Small indoor drones brush along walls and furniture, and this part keeps their propeller guards from marking them. It sticks to the outside of a round nylon guard, 56.6 mm across at its top edge, 8 mm high and tapering inward by 0.75° toward the floor. The guard is one of four at the corners of a square, so only its outward side can meet a wall, at the front or rear as well as at the side. Each of the two front guards has a slotted nub against its outside, which begins 36° round from the guard's foremost point toward the aircraft's middle. The aircraft weighs about 150 g and may be 135 mm wide in all, with guards that alone measure 117 mm; 4,000 pieces are needed a year.

A wall can touch the guard at two outermost points, 90° apart. Half a ring covers both with plenty to spare at the ends, and the inward half, which faces the other guards, stays bare and light. The strip isn't centred on the two points: it runs 57° past the one at the side and 33° past the one at the front or rear, and so ends just over 1 mm short of a front guard's nub. With 45° at each end it would run into the nub.

I use self-adhesive EVA foam, cut as a flat strip on a steel-rule die and laid round a warm form, so that it doesn't try to spring straight and peel. It is 2 mm thick, which brings the aircraft to about 121 mm over both sides. At 7 mm it is 1 mm lower than the guard: stuck flush with the top edge, it stays off the floor and isn't rubbed loose in landings. The inner radius of 28.25 mm is the tapered guard's mean over the strip's height, so the adhesive meets it evenly.

The part in OpenSCAD (millimetres):

```openscad
// Bumper. The origin lies on the guard's axis, level with the strip's lower edge, 1 mm above the guard's foot.

$fn = 240;

GUARD_BORE = 53.8;
GUARD_WALL = 1.4;
DRAFT = 0.75;
GUARD_RI = GUARD_BORE / 2;
GUARD_RO = GUARD_RI + GUARD_WALL;
FOAM_T = 2;
FOAM_H = 7;
FOAM_ARC = 180;

// What the frame's draft takes off a wall over this height.
function lean(height) = height * tan(DRAFT);

FOAM_R = GUARD_RO - lean(FOAM_H) / 2;

rotate_extrude(angle = FOAM_ARC)
    translate([FOAM_R, 0])
        square([FOAM_T, FOAM_H]);
```
